Two of these rings in each vacuum pump, 2,000 a year, set the height between thin stator plates and carry the clamping force past a spinning rotor. With the ring's seat on the plate below as datum, the next plate lies at 13.7 mm; over the top ring, the casing's shoulder presses at 14.1 mm. The plates, each in two loose halves, are 0.8 mm thick and 108.4 mm across. The ring below offers a centring step 110.2 mm across, whose shoulder is 2 mm under the datum, and this ring must offer the next one the same. The casing's bore is 112 mm, and the blade tips sweep 104 mm. The clamping force is 8 kN, in high vacuum.

Accuracy between the two seats matters most, so the ring is turned from 6061-T6 with its steps and seats cut together, then cleaned and left bare for high vacuum.

The bore is 105.4 mm, 0.7 mm clear of the blade tips all round. The outside is 111.9 mm, an easy slide in the casing. A skirt 0.8 mm thick reaches 1.8 mm down and centres on the ring below with 0.05 mm of radial play. It stops 0.2 mm short of the shoulder there, so the force always goes through the plate.

On top, a recess 0.4 mm deep locates the next plate. The land round it is 0.5 mm wide after its chamfer. On the top ring it takes the whole force: 8,000 N / 171 mm² = 47 MPa, well under the alloy's yield.

CAD program (build123d, mm):

```python
"""Upper spacer."""

from collections import namedtuple
from itertools import accumulate
from build123d import *

PLAY = 0.05
FINE_EDGE = 0.3
COVER_H = 18
BASE_H = 56
PURGE_D = 3
STACK_R = 56
Row = namedtuple("Row", "height root count angle")
ROWS = [Row(3, 40, 30, 20)] * 5 + [Row(4, 36, 24, 25), Row(5, 22, 20, 30), Row(6, 22, 24, 40)]
TIP_R = 52
BLADE_GAP = 1
DRUM_H = 38
Stator = namedtuple("Stator", "height bore root vanes angle sheet web step")  # vanes in one half; step: of the ring under it
LOWER_STATOR, LOWER_STATORS = Stator(3, 37, 39.5, 18, 20, 0.5, 1.2, 54.8), 5
UPPER_STATOR, UPPER_STATORS = Stator(7.5, 23, 25, 12, 35, 0.8, 1.5, 55.1), 2  # no lower spacer goes over this step
SPACER_BORE_R, STATOR_R, STATOR_SEAT, NEST, NEST_PLAY = 52.7, 54.3, 0.4, 1, 0.2
STATORS = [LOWER_STATOR] * LOWER_STATORS + [UPPER_STATOR] * UPPER_STATORS
ROW_Z = list(accumulate((row.height + stator.height + 2 * BLADE_GAP for row, stator in zip(ROWS, STATORS)), initial=DRUM_H))
BASE_Z = COVER_H
MIDDLE_Z = BASE_Z + BASE_H
ROTOR_Z = MIDDLE_Z + 4
STATOR_Z = [ROTOR_Z + z + row.height + BLADE_GAP for z, row in zip(ROW_Z, ROWS[:-1])]
CUT = Mode.SUBTRACT


def revolved(*points, mode=Mode.ADD):
    with BuildSketch(Plane.XZ) as profile:
        Polygon(*points, align=None)
    revolve(profile.sketch, Axis.Z, mode=mode)


def ring(inner, outer, low, high, mode=Mode.ADD):
    revolved((inner, low), (outer, low), (outer, high), (inner, high), mode=mode)


def circles(body, *places):
    """The round edges at these (radius, height)."""
    return [e for e in body.edges().filter_by(GeomType.CIRCLE)
            if any(abs(e.radius - r) + (e.arc_center - (0, 0, z)).length < 1e-4 for r, z in places)]


def holes(mouths, d, depth, above=0):
    with Locations(*[mouth * Pos(0, 0, (above - depth) / 2) for mouth in mouths]):
        Cylinder(d / 2, depth + above, mode=CUT)


def spacer_height(level):
    return STATOR_Z[level + 1] - STATOR_Z[level] - STATORS[level].sheet


def stator_seat(body, stator, z):
    """A recess that locates the two halves, and round it the step that centres the next ring."""
    shoulder = z - NEST - NEST_PLAY
    ring(0, STATOR_R, z, z + STATOR_SEAT, CUT)
    ring(stator.step, STACK_R, shoulder, z + STATOR_SEAT, CUT)
    chamfer(circles(body, (stator.step, z + STATOR_SEAT), (STACK_R - PLAY, shoulder)), FINE_EDGE)


level = LOWER_STATORS
vents = ()

height, skirt, nest = spacer_height(level), -STATORS[level].sheet - NEST, STATORS[level].step + PLAY
with BuildPart() as body:
    ring(SPACER_BORE_R, STACK_R - PLAY, skirt, height + STATOR_SEAT)
    ring(0, nest, skirt, 0, CUT)
    chamfer(circles(body, (nest, skirt)), FINE_EDGE)
    stator_seat(body, STATORS[level + 1], height)
    if vents:
        holes(vents, PURGE_D, STACK_R - TIP_R)

result = body.part
```
